- This closes the underside of a robot's cast base, so that dust from the pedestal can't reach the cables inside.
- Datum: the base's centre and the plane on which its 342 mm square foot stands.
- The opening is 304 mm across. A foam seal lies round it, out to 314 mm, in a seat in a machined face 6 mm above the standing plane.
- That face has four M5 threads on a 324 mm circle, towards the foot's corners.
- Nothing may stand below the foot. The base will be milled to clear the cover's outline, but the anchor holes limit it to 180 mm from the centre, and two 12 mm dowel holes, 183 mm out and 10 degrees off one of the foot's diagonals, limit it to 175 mm there.
- It carries only the push of the foam, and is opened when the robot is off its pedestal.
- 300 pieces a year.

Height decides the thickness. Of the 6 mm above the pedestal, an M5 button head takes 2.75, so a 3 mm plate leaves 0.25 mm free. Flat S235 is stiff enough to press the foam down between screws that are far apart. It is cut by laser and zinc plated, as it sits where damp collects.

The outline is a disc of 316 mm, just past the foam's outer edge, with a 10 mm radius ear round each screw. A plain disc that took in the screws would be 344 mm across, and its recess would cut through the sides of the 342 mm foot. With the ears turned to the corners, about 12 mm of foot stays at the middle of each side. The four holes are 5.5 mm, the normal clearance for M5.

The part in build123d (millimetres):

```python
"""Base cover. z = 0 is the side that lies against the base's machined face, 6 mm above the standing plane, and +Z points down to the pedestal."""

import math
from dataclasses import dataclass
from build123d import *

BASE_R = 160
BASE_COVER_Z = 6
THREADS = {3: (0.5, 3.4, 6.5, 5.5, 2.5), 4: (0.7, 4.5, 8, 7, 3), 5: (0.8, 5.5, 10, 8.5, 4), 6: (1, 6.6, 11, 10, 5), 8: (1.25, 9, 15, 13, 6), 10: (1.5, 11, 18, 16, 8), 12: (1.75, 13.5, 20, 18, 10)}


def up(z, x=0, y=0):
    return Plane((x, y, z), (1, 0, 0), (0, 0, 1))


def down(z, x=0, y=0):
    return Plane((x, y, z), (1, 0, 0), (0, 0, -1))


def polar(r, angle):
    return r * math.cos(math.radians(angle)), r * math.sin(math.radians(angle))


def ring(d, count, first=0):
    return tuple(polar(d / 2, first + 360 * k / count) for k in range(count))


def taut(circles):
    """The face inside a band that lies taut round the circles."""
    if len(circles) == 1:
        x, y, r = circles[0]
        return Face(Wire.make_circle(r, up(0, x, y)))
    pairs = list(zip(circles, (*circles[1:], circles[0])))
    normals = [math.atan2(b[1] - a[1], b[0] - a[0]) - math.acos((a[2] - b[2]) / math.dist(a[:2], b[:2])) for a, b in pairs]
    on = lambda c, t: Vector(c[0] + c[2] * math.cos(t), c[1] + c[2] * math.sin(t))
    edges = []
    for (a, b), come, go in zip(pairs, (normals[-1], *normals), normals):
        sweep = (go - come) % math.tau if a[2] > 0 else -((come - go) % math.tau)
        edges += [Edge.make_three_point_arc(on(a, come), on(a, come + sweep / 2), on(a, go)), Edge.make_line(on(a, go), on(b, go))]
    return Face(Wire(edges))


def prism(plane, circles, start, end):
    """The outline on that plane, from one height above it to another."""
    return Solid.extrude(plane.offset(start) * taut(circles), plane.z_dir * (end - start))


def rod(plane, d, start, end, x=0, y=0):
    return prism(plane, ((x, y, d / 2),), start, end)


def spun(plane, profile):
    """A profile of (radius, height) turned about the plane's normal."""
    return plane * Solid.revolve(Face(Wire.make_polygon([(r, 0, z) for r, z in profile])), 360, Axis.Z)


@dataclass(frozen=True)
class Holes:
    """Drilled holes, depth to the end of the full diameter. thread: tapped so deep; sunk: counterbored to the plane from that height, seat across."""
    name: str
    on: Plane
    points: tuple
    d: float
    depth: float
    thread: float = 0
    sunk: float = 0
    seat: float = 0
    reamed: bool = False

    @property
    def drill(self):
        return round(self.d - THREADS[self.d][0] + 0.001, 1) if self.thread else self.d

    def cutters(self):
        r = self.drill / 2
        profile = [(0, -self.depth - 0.6 * r), (r, -self.depth)]
        profile += [(r, -self.thread), (self.d / 2, -self.thread)] if self.thread else []
        profile += [(self.d / 2, 0), (self.seat / 2, 0), (self.seat / 2, self.sunk), (0, self.sunk)] if self.sunk else [(self.d / 2, 0.1), (0, 0.1)]
        hole = spun(Plane.XY, profile)
        return [hole.moved(self.on.location * Pos(x, y)) for x, y in self.points]

    def listed(self):
        """The threads, as a bought unit lists them."""
        spot = lambda x, y, z: [round(v, 3) for v in self.on.from_local_coords((x, y, z))]
        return [{"male": False, "d": self.d, "pitch": THREADS[self.d][0], "from": spot(x, y, 0), "to": spot(x, y, -self.thread)} for x, y in self.points]


@dataclass(frozen=True)
class Screws:
    """Screws through a joint. The plane is the joint's face and looks toward the heads, which bear grip above it; packing of that is a gasket or a ring.
    All carry a patch that locks them, and seals those whose holes go through."""
    on: Plane
    points: tuple
    d: int
    length: int
    grip: float
    head: str = "ISO4762"
    painted: bool = False
    packing: float = 0

    @property
    def thick(self):
        return self.grip - self.packing

    @property
    def size(self):
        return f"{self.head} M{self.d}x{self.length}"

    @property
    def piece(self):
        return f"{'Painted screw' if self.painted else 'Button screw' if self.head == BUTTON else 'Cap screw'} M{self.d}x{self.length}"

    def tapped(self, name, through=0, on=None):
        pitch = THREADS[self.d][0]
        thread = math.ceil(through + 2 * pitch if through else self.length - self.grip + 2 * pitch)
        return Holes(name, on or self.on, self.points, self.d, thread + math.ceil(2 * pitch), thread)

    def passing(self, name, sunk=0, on=None):
        return Holes(name, (on or self.on).offset(self.thick), self.points, THREADS[self.d][1], self.thick + 0.5, sunk=sunk, seat=THREADS[self.d][2])

    def bosses(self, d, deep):
        """Metal round the tapped holes, so that none opens into the housing."""
        return [rod(self.on, d, -deep, 0, x, y) for x, y in self.points]

    def seats(self):
        return [self.on.location * Pos(x, y, self.grip) for x, y in self.points]


def machine(*features):
    """Cuts the features from the part that is being built."""
    for feature in features:
        add(feature.cutters(), mode=Mode.SUBTRACT, clean=False)


BUTTON = "ISO7380"
BASE_COVER_SCREWS = Screws(down(BASE_COVER_Z), ring(2 * BASE_R + 4, 4, 45), 5, 10, 3, BUTTON)
BASE_COVER = tuple(circle for x, y in BASE_COVER_SCREWS.points for circle in ((0, 0, BASE_R - 2), (x, y, 10)))


def holes_for(screws, x=0, y=0):
    return [((u + x, v + y, THREADS[screws.d][1] / 2),) for u, v in screws.points]


def plate(thick, outline, *openings, drilled=()):
    with BuildPart() as sheet:
        with BuildSketch():
            add(taut(outline))
            add([taut(opening) for opening in openings], mode=Mode.SUBTRACT)
        extrude(amount=thick)
        machine(*drilled)
    return sheet.part


def on(frame, plane, z=0, angle=0):
    return frame * plane.location * Pos(0, 0, z) * Rot(0, 0, angle)


def through(body, frame, clamp, high, *steps):
    """Stations in a clamp's bore, so far before and behind its middle."""
    sign = math.copysign(1, steps[-1] - steps[0] or 1)
    return [(body, on(frame, clamp.on), (0, step, high / 2), (0, sign, 0)) for step in steps]


result = plate(BASE_COVER_SCREWS.grip, BASE_COVER, *holes_for(BASE_COVER_SCREWS))
```
